This rotor carries the second-stage vanes of an oil-sealed vacuum pump and passes the drive on to the first-stage rotor. It runs at 1,400 rpm, with 0.82 Nm from the motor.

Measure from the rotor axis and the chamber's rear wall, forward positive, in mm:

- Chamber: 46 bore, 0 to 9, centre 4 off the axis. Leave 0.05 at the sealing line and 0.025 at each end.
- Vanes: two, back to back across the axis, 5.94 thick.
- Bearings: 20 bores, from 0 to −13 and from 9 to 21, opened out to 30 for a depth of 0.5 at 0, 9 and 21. The first-stage rotor shares the front one, filling it from 15.5 on. Its driving tongue, 5.94 thick, reaches back to 10.5.
- Lip seal for a 15 shaft: −13.3 to −20.3. The shaft is pushed through it from the front.
- Coupling hub: 9 bore, −23.2 to −33.2, with a 3 × 3 × 8 key.

Gas loads it sideways with up to 1 bar over the body. Everything ahead of the seal runs in oil. Quantity: 1,000 a year.

One slot does two jobs. It is 6 mm wide and open at the front, so a cutter can pass straight in. The vanes slide in its rear part, and the first rotor's tongue fills most of the part in the front journal and takes the drive. The slot runs 0.3 mm past the chamber's rear wall, so the vanes' corners do not catch on its floor.

The body is 37.9 mm in diameter: 46 − 2 × (4 + 0.05). Journals of 19.96 mm leave 0.04 mm for oil.

The rotor is turned and milled from 42CrMo4, then nitrided, because vanes, tongue and seal lip all rub on it. Grinding afterwards brings the running faces to size. The wheel leaves a radius where each journal meets the body, drawn sharp here: keep it to 0.4 mm, so that the 0.5 mm pockets at the bearings' mouths clear it.

Behind the rear journal the shaft steps down to 15 mm for the seal, with a tapered lead that spares the lip at assembly, then to 9 mm for the hub. The keyway leaves a 7.2 mm round core there: 16 × 820 / (π × 7.2³) = 11 MPa, which is low for this steel.

The model, in OpenSCAD:

```openscad
// Short rotor.

$fn = 96;

eps = 0.01;

COVER_T = 8;
COVER_GAP = 0.3;
BORE_D = 46;
OFFSET = 4;
SEAL_GAP = 0.05;
END_GAP = 0.025;
JOURNAL_PLAY = 0.04;
ROTOR_D = BORE_D - 2 * (OFFSET + SEAL_GAP);
END_T = 10;
LONG = 20;
MIDDLE_T = 12;
SHORT = 9;
JOURNAL_D = 20;
STUB_L = 6;
SLOT_W = 6;
SLOT_OVER = 0.3;
SEAL_SHAFT = 15;
FRONT_Y = COVER_T + COVER_GAP + END_T;  // rear faces of plates and chambers, counted backward from one zero near the pump's front
LONG_Y = FRONT_Y + LONG;
MIDDLE_Y = LONG_Y + MIDDLE_T;
SHORT_Y = MIDDLE_Y + SHORT;
MOTOR_Y = 120;
SHAFT_D = 9;
SHAFT_L = 20;
KEY = 3;
KEY_L = 8;
KEY_SINK = 1.8;
HUB_L = 10;
HUB_GAP = 7.5;
HUB_Y = MOTOR_Y - SHAFT_L - HUB_GAP;

JOURNAL_R = (JOURNAL_D - JOURNAL_PLAY) / 2;

// From the rear journal over the body to the front stub.
TOP = SHORT + STUB_L;
ROTOR_PROFILE = [
    [JOURNAL_R, END_GAP],
    [ROTOR_D / 2, END_GAP],
    [ROTOR_D / 2, SHORT - END_GAP],
    [JOURNAL_R, SHORT - END_GAP],
    [JOURNAL_R, TOP - 0.5],
    [JOURNAL_R - 0.5, TOP],
    [0, TOP]
];

SHAFT_END = SHORT_Y - HUB_Y;
SHAFT_PROFILE = [
    [SHAFT_D / 2 - 0.5, SHAFT_END],
    [SHAFT_D / 2 - 0.01, SHAFT_END + 0.5],
    [SHAFT_D / 2 - 0.01, SHAFT_END + HUB_L],
    [SEAL_SHAFT / 2 - 0.7, SHAFT_END + HUB_L],
    [SEAL_SHAFT / 2, SHAFT_END + HUB_L + 1.5],
    [SEAL_SHAFT / 2, -END_T - 2],
    [JOURNAL_R, -END_T - 2]
];

module key() {
    translate([SHAFT_D / 2 - KEY_SINK, 0, 0])
        rotate([90, 0, 90])
            linear_extrude(KEY)
                hull()
                    for (s = [-1, 1])
                        translate([0, s * (KEY_L - KEY) / 2])
                            circle(d = KEY);
}

module rotor() {
    difference() {
        rotate_extrude()
            polygon(concat([[0, SHAFT_END]], SHAFT_PROFILE, ROTOR_PROFILE));

        // in the front journal, the first-stage rotor's tongue fills most of the slot
        translate([-BORE_D / 2, -SLOT_W / 2, -SLOT_OVER])
            cube([BORE_D, SLOT_W, 2 * LONG]);

        translate([0, 0, SHAFT_END + HUB_L / 2])
            key();
    }
}

rotor();
```
